Purpose: keep the two decks of a drone body exactly 42 mm apart midway between the arms, where nothing else joins them. Both decks are 2.5 mm thick with 3.2 mm holes on one common axis, and M3 x 8 screws come in from outside at either end.

Measured from that axis, the wall of a motor controller stands 5 mm away and must not be touched. On the side toward the body's centre, plug sleeves stand 4.3 mm away. Allow 300 N of push or pull along the axis when someone leans on the body or lifts it. Spray and rinse water get inside. The top screw is removed at service while the lower one stays tight. Yearly need: 2,400.

Length is the one dimension that matters, because it sets the deck spacing. The post is therefore turned from 6061 round bar, with both ends faced to 42 mm, and anodised against the wet.

A diameter of 6 mm leaves 2 mm to the controller, 1.3 mm to the plug sleeves and 1.5 mm of wall around the M3 thread. That ring has 21 mm² of section, so 300 N gives only 14 MPa.

Each end has its own blind thread, 8 mm deep in a 9.5 mm hole. The screws enter 5.5 mm, so neither bottoms out, and 23 mm of solid bar remains between the holes. Chamfers of 0.3 mm take off the burrs that would otherwise hold the decks off the end faces.

CAD program (FreeCAD, mm):

```python
"""Post."""

import FreeCAD as App
import Part
from FreeCAD import Vector

M3 = 3
M3_CORE = 2.5
GAP = 42
POST_D = 6
POST_THREAD = 8
POST_CHAMFER = 0.3
DOWN = Vector(0, 0, -1)
OVER = (Vector(0, 0, 0), Vector(1, 0, 0), 180)


def blind_m3(thread):
    """A blind tapped hole below z = 0, drilled three pitches deeper than its thread."""
    hole = Part.makeCylinder(M3 / 2, thread, Vector(0, 0, 0), DOWN)
    core = Part.makeCylinder(M3_CORE / 2, thread + 1.5, Vector(0, 0, 0), DOWN)
    return hole.fuse(core).removeSplitter()


post = Part.makeCylinder(POST_D / 2, GAP)
post = post.makeChamfer(POST_CHAMFER, [e for e in post.Edges if isinstance(e.Curve, Part.Circle)])
hole = blind_m3(POST_THREAD)
post = post.cut(hole.rotated(*OVER))
post = post.cut(hole.translated(Vector(0, 0, GAP)))

result = post
Part.show(result)
```
